Three of these carry the 20 mm earthing shaft of an outdoor disconnector, which turns 60° and arrives with its arms and collars welded on, so that it can only be laid in from above; 4,500 a year. Each fixes to the upright side of a steel channel whose top lies 29 mm below the shaft's axis and whose side is flat from 37 to 64 mm below it; at two of the three places a 2 mm keeper and up to four 1 mm shims are clamped on by two M5 bolts, 36 mm apart and 19 mm below the axis. If ice holds the blades, the hand's 75 N m on a link 24.3 mm from the drive's axis gives 3.1 kN midway between two of them, of which the middle one takes about 11/16, 2,100 N, level and square to the shaft. The link also slants 7° along the shaft, so 385 N pushes the shaft endways, and a collar lays this on one end support, away from its channel; that support takes 13/32 of the level push too, 1,250 N. All three serve at -60 to +40 °C for 25 years.

Because the shaft comes in from above, the bearing is a slot that is open at the top, and the keeper closes it at the two ends. The slot is 20.4 mm wide, which gives the shaft 0.4 mm of play before plating.

The support is laser cut flat from 3 mm S235, 50 mm wide. Under the level push the horns beside the slot are its weakest place: 8 mm below the push each is 18.7 mm wide and sees 2,100 x 8 / 174 = 97 MPa. They rise 15 mm above the axis, 5 mm past the top of the shaft.

The end thrust strains an end support more, at its foot 37 mm below the axis, where the channel's flat side begins: 385 x 37 / 75 = 190 MPa across the 3 mm, and 1,250 x 37 / 1,250 = 37 MPa from the level push, together 227 MPa at one edge. S235 yields at 235 MPa, so it holds with only 3% in hand, and only if the whole width is held: the weld must also run across the plate in the groove over the channel's rounded edge, not just round the lower end.

The lower end reaches 51 mm below the axis, so 14 mm of it lies on the channel's flat side for welding. The 5.5 mm bolt holes sit 10 mm above the channel's top, which leaves room to turn the nut or head above it. All three supports have these holes, so one blank serves every place.

After welding it is zinc plated and painted, with the slot left unpainted.

The part in FreeCAD (millimetres):

```python
"""Shaft support."""

import FreeCAD as App
import Part
from FreeCAD import Vector

CLEAR = {5: 5.5, 6: 6.6, 8: 9, 10: 11, 12: 14}
RUN_PLAY = 0.4
CORNER_R = 1
SHAFT_D = 20
SUPPORT_W, SUPPORT_T, SUPPORT_UP, SUPPORT_DOWN = 50, 3, 15, 51
KEEPER_BOLTS = 36
KEEPER_BOLT_DROP = 19
up = SUPPORT_UP
down = SUPPORT_DOWN
thickness = SUPPORT_T

plate = Part.makeBox(SUPPORT_W, up + down, thickness, Vector(-SUPPORT_W / 2, -down, 0))
corners = [e for e in plate.Edges if e.BoundBox.ZLength > thickness / 2]
plate = plate.makeFillet(CORNER_R, corners)

# Round seat for the shaft, open at the top
r = (SHAFT_D + RUN_PLAY) / 2
seat = Part.Arc(Vector(-r, 0, 0), Vector(0, -r, 0), Vector(r, 0, 0)).toShape()
sides = Part.makePolygon([
    Vector(r, 0, 0),
    Vector(r, up + down, 0),
    Vector(-r, up + down, 0),
    Vector(-r, 0, 0),
])
slot = Part.Face(Part.Wire([seat] + sides.Edges)).extrude(Vector(0, 0, thickness))
plate = plate.cut(slot)

for x in (-KEEPER_BOLTS / 2, KEEPER_BOLTS / 2):
    plate = plate.cut(Part.makeCylinder(CLEAR[5] / 2, thickness, Vector(x, -KEEPER_BOLT_DROP, 0)))

result = plate
Part.show(result)
```
